Under the foot valve of a car damper, three identical flexible discs lie on each other and hold back the oil that the entering rod displaces. Design the disc. Diameters are about the valve's bolt.

- The discs are threaded on an M6 bolt and clamped between a 12 mm hub and a 12 mm washer.
- The valve's face has an oil groove from 12 to 18.4 mm diameter and a flat sealing land from there to 20.4 mm. The stack must cover both, but not the second groove that starts at 20.4 mm.
- All three together should bend like one solid steel disc of 0.40 to 0.46 mm.
- They open millions of times, at about 2.4 MPa in normal driving, and must shut flat again.
- Mineral oil, -30 to 80 °C.
- 60,000 discs a year, three per damper.

Bending stiffness goes with the cube of thickness. Three discs of 0.3 mm give 3 × 0.3³ = 0.081, the same as a single disc of 0.43 mm, which is in the middle of the range asked for. At the same lift, stress goes with thickness, so each thin disc sees only 0.3/0.43, or 70 %, of what the single one would.

The outside is 20.4 mm, level with the land's outer edge. The hole is 6.1 mm, a sliding fit on the bolt that keeps the disc central on the land.

I use hardened spring strip, since the disc must come back flat each time. It is blanked and then tumbled: a burr on the edge would hold the disc off its seat and let oil leak past.

CAD program (CadQuery, mm):

```python
"""Compression disc."""

import cadquery as cq

slip = 0.1
gallery_w = 3.2
land_w = 1
valve_hub = 12
valve_bolt = 6
check_t = 0.3


def galleries(hub):
    """Mean radii of the inner and the outer gallery round a hub."""
    inner = (hub + gallery_w) / 2
    return inner, inner + gallery_w + land_w


def disc_size(gallery):
    return 2 * gallery + gallery_w + 2 * land_w


inside = valve_bolt + slip
outside = disc_size(galleries(valve_hub)[0])
height = check_t

result = cq.Workplane("XY").circle(outside / 2).circle(inside / 2).extrude(height)
```
